- The moving rod of an electric cylinder. Datum: the shoulder seat in the piston.
- Piston: a 40 mm pilot 8 mm deep ahead of the seat, an M36 × 1.5 thread behind it.
- Outer end at 226 mm. It takes a screwed-in plug, M33 × 1.5, with a 36 mm head 3 mm thick.
- Inside: a 16 mm screw with a guide disc that needs a 30 mm bore.
- Outside: a 40 mm plain bush and a rubber wiper.
- Load: 4 kN compression and 750 N sideways, 15.5 mm beyond the end. At full stroke the bush's centre is at 37 mm and the piston's guide band 52.5 mm behind the seat.
- A hand tool must screw it into the piston with 80 N m, and hold it against 50 N m while end fittings are tightened. When retracted, 14 mm stands outside the cap.
- Grit and damp. Quantity: 1,200 a year.

Bore and bush fix the wall at 5 mm, so the question is whether that is enough. At the bush the side load bends the rod with 750 × 204.5 = 153 N m, or 36 MPa. The weakest place is the relief behind the M36 thread, where the wall is 1.85 mm: 90 N m gives 64 MPa there, and 4 kN adds 22 MPa. Screwing the rod home with 80 N m pulls the relief with some 13 kN at a friction of 0.15, or 71 MPa, so bending brings its stretched side to 135 MPa. C45 carries that easily.

Drawn tube saves boring out a solid bar. It is turned, threaded at both ends, ground, and hard chromed against grit and damp, with the threads masked. It is ground to 39.92 mm, and 0.02 mm of chrome all round brings the running diameter to 39.96 mm, which is f7, for play in the bush.

A 5 mm hole 6.5 mm from the tip takes a hook spanner, and stays outside the cap when the rod is retracted. A 2 mm long bevel at the tip leads the wiper on.

CAD program (CadQuery, mm):

```python
"""Rod. z runs outward from its inner end; the datum, the shoulder seat, is at z = 15."""

import cadquery as cq

EDGE = 0.5  # lead-in of seats and broken edges
LEAD_IN = 1
FINE = 1.5  # pitch of the large threads
RELIEF = 2 * FINE  # width of their reliefs
RELIEF_UNDER, RELIEF_OVER = 2.3, 0.4  # on the diameter
HOUSING_L = 78
BLOCK_T = 14
TUBE_PILOT_L = 4
TUBE_AT = HOUSING_L + BLOCK_T
BUFFER_T = 18
BUFFER_AT = TUBE_AT + TUBE_PILOT_L
PISTON_L = 70
PISTON_AT = BUFFER_AT + BUFFER_T
ROD_D, ROD_END_AT = 40, 402
ROD_BORE, ROD_THREAD, ROD_THREAD_L, ROD_PILOT = 30, 36, 12, 8  # M36 x 1.5
ROD_Z = PISTON_L - ROD_PILOT - RELIEF - ROD_THREAD_L
ROD_AT = PISTON_AT + ROD_Z
ROD_L = ROD_END_AT - ROD_AT
ROD_GROUND = ROD_D - 0.08  # f7 with its chrome
ROD_BEVEL = (2, 0.7)  # leads the wiper on
ROD_PIN_D, ROD_PIN_BACK = 5, 6.5  # for a hook spanner with a pin, DIN 1810 B; parked, it is outside the wiper
PLUG_THREAD = 33
PLUG_FLANGE_D = 36
PLUG_FLANGE_T = 3
ROD_TAP_L = 21

shoulder = ROD_THREAD_L + RELIEF
tap_end = ROD_L - ROD_TAP_L

# Half section: up the outside, then down the bore
profile = [
    (ROD_BORE / 2 + EDGE, 0),
    (ROD_THREAD / 2 - LEAD_IN, 0),
    (ROD_THREAD / 2, LEAD_IN),
    (ROD_THREAD / 2, ROD_THREAD_L),
    ((ROD_THREAD - RELIEF_UNDER) / 2, ROD_THREAD_L),
    ((ROD_THREAD - RELIEF_UNDER) / 2, shoulder),
    (ROD_GROUND / 2 - EDGE, shoulder),
    (ROD_GROUND / 2, shoulder + EDGE),
    (ROD_GROUND / 2, ROD_L - ROD_BEVEL[0]),
    (ROD_GROUND / 2 - ROD_BEVEL[1], ROD_L),
    (PLUG_FLANGE_D / 2, ROD_L),
    (PLUG_FLANGE_D / 2, ROD_L - PLUG_FLANGE_T),
    (PLUG_THREAD / 2, ROD_L - PLUG_FLANGE_T),
    (PLUG_THREAD / 2, tap_end),
    ((PLUG_THREAD + RELIEF_OVER) / 2, tap_end),
    ((PLUG_THREAD + RELIEF_OVER) / 2, tap_end - RELIEF),
    (ROD_BORE / 2, tap_end - RELIEF),
    (ROD_BORE / 2, EDGE),
]
rod = cq.Workplane("XZ").polyline(profile).close().revolve(360, (0, 0, 0), (0, 1, 0))

# Pin hole, through the +y wall only
pin_hole = (
    cq.Workplane("XZ", origin=(0, 0, ROD_L - ROD_PIN_BACK))
    .circle(ROD_PIN_D / 2)
    .extrude(-ROD_D)
)

result = rod.cut(pin_hole)
```
